A welding wire conduit hangs from a small aluminium mast on a robot's elbow, and every move of the robot tugs at it, 80 mm above its arm, with up to 50 N. The mast is a flat upright, 30 × 10 mm, with a flat arm, 30 × 8 mm, that leaves its top at 79° to the upright. The corner between them needs stiffening. From the inside corner, the conduit's clamp stands on the arm from 162 to 218 mm out, centred at 190 mm. Down the upright, the elbow's housing begins at 254 mm. A feeder box fills the space from 134 to 239 mm below the corner, starting 48 mm out from the upright. Spatter and dust are usual. The yearly need is 1,500.

Left alone, the corner takes up to 50 × 0.21 = 10.5 N·m on the 8 mm arm, or 10,500/320 = 33 MPa at the joint. That repeats with every move, and a fillet weld in aluminium stands only some 20 MPa over millions of cycles.

A web on edge in the corner turns both flats into T-sections. It is laser-cut from 5 mm 5052 sheet, which welds well, tumbled, then welded to both and painted with them.

The web is deepest near the corner. Along the arm it runs 218 mm out, under the whole clamp, and tapers from 30 mm deep to 14. Down the upright it runs 244 mm, stopping 10 mm above the housing, and tapers from 38 mm deep to 8. Beside the feeder's top it is about 26 mm deep, which leaves 22 mm of air. At its lower end the upright still sees up to 50 × 0.36 = 18 N·m. At 10 mm thick that is 36 MPa, where such a weld stands only some 20, and the weld end would crack in time. So the mast's designer is asked for an upright 15 mm thick before any are made: 18,000/1,125 = 16 MPa. The extra 5 mm lie on its outer side, behind the arm's end, so arm and web stay where they are. Its screw heads are sunk 5 mm, so that the same screws fit the housing's threads, one of which is too short for a longer screw. That weld end is still to be tested.

The part in FreeCAD (millimetres):

```python
"""Mast brace.

The blank's x and y are the robot elbow's y (out from the upright) and z (up), from an origin on the elbow's axis.
The inside corner lies at (-122, 444). Lengths along the arm count from its rear end, 10 mm before the inside corner.
"""

import math
import FreeCAD as App
import Part
from FreeCAD import Vector

CASE_SIDE = -122
MAST_X = 100
ARM_LAP = 10  # how far the arm reaches over the upright, which is to be 15 thick
MAST_TOP = 446
MAST_DIP = 11
BRACE_T, BRACE_UP, BRACE_OUT = 5, [(200, 8), (386, 38)], [(84, 30), (228, 14)]  # how deep the brace is: by height on the upright, and by length along the arm
ARM_Y = CASE_SIDE - ARM_LAP
MAST_ARM = App.Placement(Vector(MAST_X, ARM_Y, MAST_TOP), App.Rotation(Vector(1, 0, 0), -MAST_DIP))  # under the arm, at its rear end: y runs along the arm


def under_arm(along, below=0):
    """The y and z of a point under the mast's arm."""
    point = MAST_ARM.multVec(Vector(0, along, -below))
    return point.y, point.z


MAST_CORNER = under_arm(ARM_LAP / math.cos(math.radians(MAST_DIP)))


def mast_brace_blank():
    """A web in the mast's corner, which runs out down the upright and along the arm."""
    points = [
        (CASE_SIDE, BRACE_UP[0][0]),
        *[(CASE_SIDE + deep, z) for z, deep in BRACE_UP],
        *[under_arm(*point) for point in BRACE_OUT],
        under_arm(BRACE_OUT[-1][0]),
        MAST_CORNER,
    ]
    corners = [Vector(x, y, 0) for x, y in points]
    return Part.Face(Part.makePolygon(corners + corners[:1]))


blank = mast_brace_blank()
thickness = BRACE_T

result = blank.extrude(Vector(0, 0, thickness))
Part.show(result)
```
